Two equal pulleys, one on each axle of a toy car, carry a rubber band that drives the front wheels from the rear. The axles are plain 2 mm wires 62.5 mm apart; the band is 1.4 mm square, a ring 141 mm round when free. Its upper strand has to pass over a step of the floor that lies 7.4 mm above the axles. Each pulley fills the 4 mm between a 5 mm spacer and a wheel's 4.8 mm hub, and passes sideways knocks from one to the other. It must hold about 8 mN·m, go on by hand and clear the ground 17 mm below. Yearly need: 60,000.

The step fixes the groove. A floor 16 mm across carries the band's inner face 8 mm above the axle, 0.6 mm over the step. Round two such pulleys the band is 180 mm long, stretched by 27%, which gives the tension without a tensioner.

The rim is 20 mm across, so the band lies 0.6 mm below its edge. The groove opens from 1.6 mm at the floor to 2.2 mm at the mouth: the band drops in easily, and the two slides that form the groove in the mould draw out cleanly.

Polypropylene is cheap and tough enough. A 1.4 mm web joins rim and hub, which keeps the walls even. The hub is 4.8 mm across and the full 4 mm long, so knocks pass through it. Crush ribs grip the axle over 2.5 mm with about 25 N, good for 25 mN·m new and, if creep takes half, still 12.

The model, in FreeCAD:

```python
"""Pulley."""

import FreeCAD as App
import Part
from FreeCAD import Vector

PRESS_BORE, GUIDE_BORE, LEAD_IN, RAMP = 1.9, 2.05, 0.3, 0.2  # over the ribs
BORE_RIBS, FLUTE_D, FLUTE_R = 3, 1.6, 0.4  # the ribs flow into flutes between them, which spares the hub
PULLEY_GRIP = 2.5
HUB_D = 4.8
ROOT_R = 0.4
PULLEY_D, PULLEY_W = 20, 4
GROOVE_D, GROOVE_FLOOR, GROOVE_MOUTH = 16, 1.6, 2.2
PULLEY_RIM_D, PULLEY_WEB = 13, 1.4


def revolved(points):
    """A half section (radius, z), revolved about z."""
    outline = Part.makePolygon([Vector(r, 0, z) for r, z in points + points[:1]])
    return Part.Face(outline).revolve(Vector(0, 0, 0), Vector(0, 0, 1), 360)


def ribbed_bore(z0, z1, grip):
    """The room for a 2 mm shaft. Its land lies half-way between two lead-ins."""
    land_r, guide_r = PRESS_BORE / 2, GUIDE_BORE / 2
    land = (z0 + z1 - grip) / 2
    way_in = [(0, z0), (guide_r + LEAD_IN, z0), (guide_r, z0 + LEAD_IN), (guide_r, land - RAMP), (land_r, land)]
    beyond = [(r, z0 + z1 - z) for r, z in way_in[::-1]]
    # each flute's seam faces the axis, inside the bore
    flute = Part.makeCylinder(FLUTE_D / 2, z1 - z0, Vector(-FLUTE_R, 0, z0))
    flutes = [flute.rotated(Vector(0, 0, 0), Vector(0, 0, 1), 180 + i * 360 / BORE_RIBS) for i in range(BORE_RIBS)]
    return revolved(way_in + beyond).multiFuse(flutes).removeSplitter()


w, web, hub_r, rim_r = PULLEY_W / 2, PULLEY_WEB / 2, HUB_D / 2, PULLEY_RIM_D / 2
roots = [(rim_r, web), (hub_r + 0.1, web)]
half = [(GROOVE_D / 2, GROOVE_FLOOR / 2), (PULLEY_D / 2, GROOVE_MOUTH / 2), (PULLEY_D / 2, w), (rim_r + 0.1, w), *roots, (hub_r, w), (0, w)]
pulley = revolved(half + [(r, -z) for r, z in half[::-1]])
root_edges = [e for e in pulley.Edges if isinstance(e.Curve, Part.Circle) and abs(abs(e.CenterOfMass.z) - web) < 1e-4]
pulley = pulley.makeFillet(ROOT_R, root_edges)
pulley = pulley.cut(ribbed_bore(-w, w, PULLEY_GRIP)).removeSplitter()

result = pulley
Part.show(result)
```
